This is the playing surface of a table game in which a hand-spun top knocks seven loose 10 mm balls (round within 0.2 mm) about at up to 2 m/s. The top is 58 mm high and 39 mm across, and runs on a tip of 4 mm radius. Balls that miss must roll back to a spot within 20 mm of the middle on a table 1° out of level; all seven must be able to score at once in easy places that hold at 5° of tilt, and harder places must lie out of the direct field, alike from all four sides. Fingers must reach every ball, and hard shots should stay in. A hand leans on the middle with 200 N. The board, with the top standing on it, goes into a box 240 x 240 x 75 mm inside. It is used in heated homes by children from five, and its coating must be safe to lick. We need 20,000 a year, with little special tooling.

Edge-glued beech, routed and lacquered, needs no mould. The dish is 180 mm across, with a floor of R600: 1° of table tilt moves its lowest point by only 10.5 mm, and the slope at the wall stays near 8°, so a fast ball hops little. The 4 mm cove is tighter than the ball, which therefore meets the upright wall and does not ride up it.

Eight dimples, 1.8 mm deep with the ball's own radius, hold a ball beyond 40° of tilt. Four 12 mm tunnels lead to corner pockets 26 mm across, with 16 mm beside a ball for a finger. They fall by 10°, so that the drill, working from inside the dish, clears the far rim. A 3.1 mm step at the exit keeps balls in.

The board is 30 mm high, with 7 mm of wood under the middle, which bears on the table. Outline and dish lip are rounded by 2 mm.

CAD program (FreeCAD, mm):

```python
"""Board."""

from math import asin, cos, degrees, radians, sin, sqrt
import FreeCAD as App
import Part
from FreeCAD import Vector

board_w = 210  # over the bulges
board_h = 30
side_w = 198  # over the straights
corner_r = 25
bulge_r = 80
hollow_r = 200  # blends each bulge into the straights
edge_r = 2  # on the outline and the lip of the dish
dish_r = 90
floor_z = 7  # wood under the middle
floor_r = 600  # draws top and balls to the middle, and is too flat at the wall to make a ball jump
cove_r = 4  # under the ball's radius, so that a fast ball rebounds from the wall and does not ride up it
ball_d = 10
dimples = 8
dimple_ring_r = 70
dimple_depth = 1.8  # a seat of the ball's own radius
corners = 4
pocket_pitch = 156
pocket_d = 26
pocket_depth = 22  # the step under the tunnel keeps a ball in
tunnel_d = 12  # one to each pocket
tunnel_z = 18.5  # its axis at the dish wall; its sill meets the floor before the cove rises
tunnel_fall = 10  # degrees down to the pocket, so that drill and chuck clear the far rim


def on_floor(x, y, radius):
    """The centre of a sphere that lies on the floor of the dish."""
    return Vector(x, y, floor_centre.z - sqrt((floor_r - radius) ** 2 - x**2 - y**2))


origin = Vector(0, 0, 0)
z_axis = Vector(0, 0, 1)
floor_centre = Vector(0, 0, floor_z + floor_r)
floor_angle = degrees(asin((dish_r - cove_r) / (floor_r - cove_r)))  # slope at which the cove begins
ball_r = ball_d / 2
dimple_angles = [(k + 0.5) * 360 / dimples for k in range(dimples)]
dimple_centres = [on_floor(dimple_ring_r * cos(radians(a)), dimple_ring_r * sin(radians(a)), ball_r - dimple_depth) for a in dimple_angles]
corner_angles = [(k + 0.5) * 360 / corners for k in range(corners)]
tunnel_reach = pocket_pitch / sqrt(2) - dish_r - pocket_d / 4  # from the wall to well inside the pocket


def floor_point(angle):
    """The point of the dish's profile where the floor has this slope."""
    return Vector(floor_r * sin(radians(angle)), 0, floor_centre.z - floor_r * cos(radians(angle)))


def upright_edges(shape):
    """The edges that run the full height of the board."""
    return [e for e in shape.Edges if e.BoundBox.ZLength > board_h / 2]


board = Part.makeBox(side_w, side_w, board_h, Vector(-side_w / 2, -side_w / 2, 0))
board = board.makeFillet(corner_r, upright_edges(board))
bulge = Part.makeCylinder(bulge_r, board_h, Vector(bulge_r - board_w / 2, 0, 0))
for k in range(corners):
    board = board.fuse(bulge.rotated(origin, z_axis, k * 360 / corners)).removeSplitter()
hollows = sorted(upright_edges(board), key=lambda e: e.CenterOfMass.x ** 2 + e.CenterOfMass.y ** 2)[: 2 * corners]
board = board.makeFillet(hollow_r, hollows)
outline = [e for e in board.Edges if e.BoundBox.ZLength < board_h / 2]
board = board.makeFillet(edge_r, outline)

cove_centre = on_floor(dish_r - cove_r, 0, cove_r)
cove_angle = radians((floor_angle + 90) / 2)  # slope halfway up the cove
cove_middle = cove_centre + Vector(sin(cove_angle), 0, -cos(cove_angle)) * cove_r
cove_top = Vector(dish_r, 0, cove_centre.z)
wall_top = Vector(dish_r, 0, board_h)
middle_top = Vector(0, 0, board_h)
middle_floor = Vector(0, 0, floor_z)
profile = Part.Wire(
    [
        Part.Arc(middle_floor, floor_point(floor_angle / 2), floor_point(floor_angle)).toShape(),
        Part.Arc(floor_point(floor_angle), cove_middle, cove_top).toShape(),
        Part.LineSegment(cove_top, wall_top).toShape(),
        Part.LineSegment(wall_top, middle_top).toShape(),
        Part.LineSegment(middle_top, middle_floor).toShape(),
    ]
)
dish = Part.Face(profile).revolve(origin, z_axis, 360)
dish = dish.rotated(origin, z_axis, corner_angles[0])  # puts the seam where a tunnel opens the cove
board = board.cut(dish)
top = max(board.Faces, key=lambda f: f.CenterOfMass.z)
lip = min(top.Edges, key=lambda e: e.CenterOfMass.distanceToPoint(middle_top))
board = board.makeFillet(edge_r, [lip])

for centre in dimple_centres:
    board = board.cut(Part.makeSphere(ball_r, centre))
for x in (-pocket_pitch / 2, pocket_pitch / 2):
    for y in (-pocket_pitch / 2, pocket_pitch / 2):
        pocket = Part.makeCylinder(pocket_d / 2, pocket_depth, Vector(x, y, board_h - pocket_depth))
        board = board.cut(pocket)

tunnel = Part.makeCylinder(tunnel_d / 2, 2 * tunnel_reach, Vector(0, 0, -tunnel_reach))
tunnel = tunnel.rotated(origin, Vector(1, 0, 0), 90 + tunnel_fall)
tunnel = tunnel.translated(Vector(0, -dish_r, tunnel_z))
for a in corner_angles:
    board = board.cut(tunnel.rotated(origin, z_axis, a))

result = board
Part.show(result)
```
